Two of these carry a curtain robot along the top of a curtain rod and keep it centred under the rod.

- Rods: round, 22 to 35 mm across, at right angles to the roller's axis.
- Axle: a fixed steel pin, 3 mm across.
- Bay: 23.8 mm long between its end walls; 13.4 mm from the axis to the nearest wall around it. The second roller's axis is 30 mm away.
- Load: up to 19 N each in use, and 51 N when someone pulls at the robot.
- Speed: about 100 mm/s along the rod, a few metres a day, with no lubrication.
- Quiet running, in dry rooms.
- 100,000 a year.

Centring rods of different sizes calls for a waisted roller. It narrows from 26 mm at the ends to 11 mm in the middle. Rods up to about 27 mm rest on the two cones, thicker ones on their rounded shoulders, 19 mm apart.

Acetal runs dry and quietly on steel. At 19 N on a 3 mm pin the pressure is low, so the bore runs straight on the pin with 0.2 mm of play at its middle, and no bearing is needed.

A solid spool would sink and warp in the mould. It is hollowed from both ends to walls of about 1.5 mm, which leaves a thicker web, 5.2 mm, in the middle and a sleeve round the pin. The sleeve stands 0.2 mm past the rims, so only its small ends rub on the bay, with 0.2 mm of play on each side. The mould parts through the axis, and a slide at each end forms the hollow and half the bore.

CAD program (CadQuery, mm):

```python
"""Roller. A V-groove roller, cored from both ends."""

import math
import cadquery as cq

DRAFT = 0.6
ROLLER_D = 26
ROLLER_L = 23
WAIST_D, WAIST_L, ROLLER_RIM, ROLLER_WALL = 11, 3, 1.9, 1.5
PIN_D = 3


def lean(length, draft=DRAFT):
    return length * math.tan(math.radians(draft))


half, bore, rim = ROLLER_L / 2, PIN_D / 2 + 0.1, ROLLER_D / 2 - ROLLER_WALL
tread = [(WAIST_D / 2, WAIST_L / 2), (ROLLER_D / 2, half - ROLLER_RIM), (ROLLER_D / 2, half)]
web, sleeve = WAIST_L / 2 + 1.1, bore + ROLLER_WALL
coring = [(rim + 0.03, half), (rim, half - ROLLER_RIM + 0.7), (WAIST_D / 2 - 1.1, web), (sleeve, web), (sleeve - 0.15, half + 0.2)]
side = [*tread, *coring, (bore + lean(half), half + 0.2)]

roller = (
    cq.Workplane("XZ")
    .polyline([*side, (bore, 0), *((r, -z) for r, z in reversed(side))])
    .close()
    .revolve(360, (0, 0, 0), (0, 1, 0))
)
# the waist's corners, then the inner corners of the rims
roller = (
    roller.edges("%CIRCLE")
    .filter(lambda e: abs(e.radius() - WAIST_D / 2) < 0.01)
    .fillet(2)
)
roller = (
    roller.edges("%CIRCLE")
    .filter(lambda e: abs(e.radius() - ROLLER_D / 2) < 0.01 and abs(e.Center().z) < half - ROLLER_RIM / 2)
    .fillet(0.8)
)

result = roller
```
